A small motor drives a servo's gear train through this pinion, which is pressed onto a 1 mm shaft with a knurl 1.6 mm long and 1.06 mm over its crests. It meshes with a nylon wheel of 41 teeth, module 0.3, pressure angle 25° and shift −0.35 modules, 7.2 mm away, whose 0.8 mm face begins 0.1 mm above the pinion's lower end. It turns at up to 24,500 rpm and passes on 2.46 mN m at stall, in grease; at assembly it goes up through a 4 mm hole into a space 3.8 mm across and 1.85 mm high, and 20,000 are needed a year.

The centre distance settles the count: 2 × 7.2 / 0.3 − 41 = 7 teeth. A shift of +0.35 matches the wheel's and thickens the tooth roots.

Between bore and roots there is only (1.57 − 1.0) / 2 = 0.29 mm of wall. Plastic that thin would creep or split on a knurl, so the pinion is free-cutting brass, turned and drilled from bar and then hobbed. At stall a tooth carries just 2.6 N.

The bore is 1.0 mm, the shaft's own size, so the knurl's crests cut into it and carry the torque. A 0.15 mm chamfer at the lower end starts the press. The pinion is 1.6 mm long, twice the wheel's face, to use the whole knurl for grip, and still has 0.25 mm above it. The blank is turned to 2.85 mm instead of the full 2.91, which leaves a small land on teeth that would otherwise be nearly pointed.

The part in CadQuery (millimetres):

```python
"""Pinion. Its bore is the shaft's size; the shaft's knurl cuts into it."""

import math
import cadquery as cq

SMALL_LEAD_IN = 0.15
# motor to first gear
MODULE = 0.3
PINION_TEETH = 7
PRESSURE_ANGLE = 25
SHIFT = 0.35  # the pinion's, in modules
ROOT_GAP = 0.07
PINION_D = 2.85
PINION_L = 1.6
MOTOR_SHAFT = 1


def polar(r, degrees):
    return r * math.cos(math.radians(degrees)), r * math.sin(math.radians(degrees))


def involute(angle):
    return math.tan(angle) - angle


def tip_d(module, teeth, shift):
    return module * (teeth + 2 + 2 * shift)


def gear_outline(module, teeth, angle, shift, backlash, first):
    """Involute teeth; each root is one arc, tangent to both flanks. One tooth points to the angle `first`."""
    alpha = math.radians(angle)
    base = module * teeth / 2 * math.cos(alpha)
    tip = tip_d(module, teeth, shift) / 2
    root = tip - 2 * module - ROOT_GAP

    def pressure(r):
        return math.acos(min(base / r, 1))

    def half(r):
        """Half a tooth's angle at that radius."""
        at_pitch = (math.pi / 2 + 2 * shift * math.tan(alpha) - backlash / module) / teeth
        return at_pitch + involute(alpha) - involute(pressure(r))

    foot = root  # rises to where the root's arc meets the flank
    for _ in range(20):
        gap = math.pi / teeth - half(foot)
        foot += root - foot * (math.cos(pressure(foot)) - math.sin(gap)) / math.cos(gap + pressure(foot))
    flank = [(r, math.degrees(half(r))) for r in (foot + (tip - foot) * k / 8 for k in range(9))]
    step, at_foot, at_tip = 360 / teeth, flank[0][1], flank[-1][1]

    outline = cq.Workplane("XY").moveTo(*polar(foot, first - at_foot))
    for a in (first + k * step for k in range(teeth)):
        rising = [polar(r, a - half_angle) for r, half_angle in flank]
        falling = [polar(r, a + half_angle) for r, half_angle in reversed(flank)]
        outline = (
            outline.spline(rising[1:], includeCurrent=True)
            .threePointArc(polar(tip, a), polar(tip, a + at_tip))
            .spline(falling[1:], includeCurrent=True)
            .threePointArc(polar(root, a + step / 2), polar(foot, a + step - at_foot))
        )
    return outline.close()


# A tooth points toward the wheel.
teeth = gear_outline(MODULE, PINION_TEETH, PRESSURE_ANGLE, SHIFT, 0, 0).extrude(PINION_L)

result = (
    cq.Workplane("XY")
    .circle(PINION_D / 2)
    .circle(MOTOR_SHAFT / 2)
    .extrude(PINION_L)
    .intersect(teeth)
    .faces("<Z")
    .edges(cq.selectors.NearestToPointSelector((0, 0, 0)))
    .chamfer(SMALL_LEAD_IN)
)
```
